When a prosthetic shin swings straight, the thigh piece should land softly and silently before metal meets metal. This buffer sits on a cross bar of the shin and is hit at every step.

Datum: the point on the bar midway between two holes.
- Holes: 2.5 mm wide, 2.5 mm deep, 3.8 mm to each side.
- Free room on the bar: 8.2 mm to each side, 2.4 mm to the rear, 3.8 mm to the front. A 1.6 mm round at the foot of each side wall leaves the bar flat for 6.6 mm to each side.
- The thigh piece's flat underside should touch the buffer first at 5 mm above the bar. Metal lands beside it take over at 4.25 mm.
- The lands should be reached at about 15 N m. The buffer is 32.5 mm from the knee axis, so that is 460 N.
- Sweat, grease, -10 to 40 °C.
- It must be replaceable without glue. 600 a year, from a two-part mould.

The buffer has 0.75 mm to give, 15 per cent of its height, under 460 N. Its mean section is about 4.2 × 12.6 mm, so that is 8.7 MPa. Soft rubber would go flat long before; a polyurethane of about 55 Shore D is in the right range, and it stands wear and grease. The exact grade is to be settled by pressing samples.

The block is 5 mm high. Its foot is 4.6 × 13 mm and fits the free strip, with 0.1 mm left at the rear and 0.1 mm before the round at each end. Its top is 3.8 × 12.2 mm. The taper lets it leave a two-part mould that opens at the foot, and the rounded corners leave the block no sharp upright edge to tear.

Two pegs under the foot are 2.7 mm thick, 0.2 mm over the holes, and 2.2 mm long, so they don't touch bottom. They hold by their own squeeze and pull out for replacement. Each meets the foot in a sharp inner corner, where it could tear as it is pulled; a torn stub must come out of its hole before a new buffer goes in. Chamfered tips start them, and two pegs keep the block from turning.

The part in build123d (millimetres):

```python
"""Bumper."""

from build123d import *

LEAD = 0.4
BUMPER_H = 5
BUMPER_FOOT = (4.6, 13)
BUMPER_TOP = (3.8, 12.2)
BUMPER_PEG_Y = 3.8
BUMPER_PEG_D = 2.5
BUMPER_PEG_L = 2.2

with BuildPart() as bumper:
    for z, size in ((0, BUMPER_FOOT), (BUMPER_H, BUMPER_TOP)):
        with BuildSketch(Plane.XY.offset(z)):
            RectangleRounded(*size, size[0] / 2 - 0.8)
    loft()
    with Locations((0, BUMPER_PEG_Y, 0), (0, -BUMPER_PEG_Y, 0)):
        Cylinder(BUMPER_PEG_D / 2 + 0.1, BUMPER_PEG_L, align=(Align.CENTER, Align.CENTER, Align.MAX))
    chamfer(bumper.edges().group_by(Axis.Z)[0], LEAD)

result = bumper.part
```
